Between the base and the upper tier of a diffusion pump's jet stack stands a tier that feeds oil vapour at about 240 °C to the nozzle above it and hoods the one below; 200 are made a year, and each lifts out through a 501 mm inlet for washing. Heights count from the base's flat top, where the tier rests round a 294 mm neck with vapour holes from 24.5 to 49.5 mm down and a shoulder that slopes out to 204 mm radius some 90 mm down. The upper tier sits at 252 mm with a 149 mm bore round its seat, and its skirt opens from 74.5 mm radius at 235 to 140 at 152; a 90 mm tube runs up the axis, and the rod that clamps the stack presses through all the seats.

Two ring nozzles depend on this piece, so its steps must set both gaps without adjustment. It is spun from 2 mm DC01 and nickel plated. The profile only widens downwards, which lets it off the mandrel.

An inside step rests on the base's top, and a 17 mm collar with 0.5 mm a side centres it on the neck, ending 7.5 mm above the vapour holes. From there the skirt flares to a 225 mm lip radius, 105 mm below the seat. It passes the base's shoulder at about 5 mm and ends 21 mm from it, so the gap narrows and then widens, as a fast jet needs. The lip still passes the inlet with over 20 mm a side.

At the top, twelve 25 mm holes in the 148 mm neck give 5,900 mm². The throat between this tier's own shoulder and the upper skirt has about 3,700, so the holes do not choke it. The end hole is 93 mm, which lets the tube slide through with 1.5 mm a side.

The part in build123d (millimetres):

```python
"""Middle tier, drawn upside down: z = 0 is the underside of its flat end, and the base's flat top lies at z = 250."""

from build123d import *

SHEET, CORNER = 2, 6
SLIP = 0.5
TUBE_PLAY = 1.5
TUBE_R = 45
BASE_NECK = 145
MIDDLE_NECK = 72
MIDDLE_H = 250
MIDDLE = [(TUBE_R + TUBE_PLAY, 0), (MIDDLE_NECK, 0), (MIDDLE_NECK, 54), (110, 70), (122, MIDDLE_H),
          (BASE_NECK + SHEET + SLIP, MIDDLE_H), (BASE_NECK + SHEET + SLIP, MIDDLE_H + 17), (225, 355)]
PORT_D = 25
PORT_DEPTH = 35
MIDDLE_PORTS = 12


def mandrel(profile):
    with BuildLine() as line:
        FilletPolyline(*profile, radius=CORNER)
    return line.wire()


profile = MIDDLE
t = SHEET
ports = MIDDLE_PORTS

section = Face(mandrel(profile).offset_2d(t, side=Side.RIGHT))
with BuildPart() as piece:
    with BuildSketch(Plane.XZ):
        add(section)
    revolve(axis=Axis.Z)
    if ports:
        with Locations((0, 0, PORT_DEPTH)), PolarLocations(profile[1][0], ports, 180 / ports):
            Cylinder(PORT_D / 2, 4 * t, rotation=(0, 90, 0), mode=Mode.SUBTRACT)

result = piece.part
```
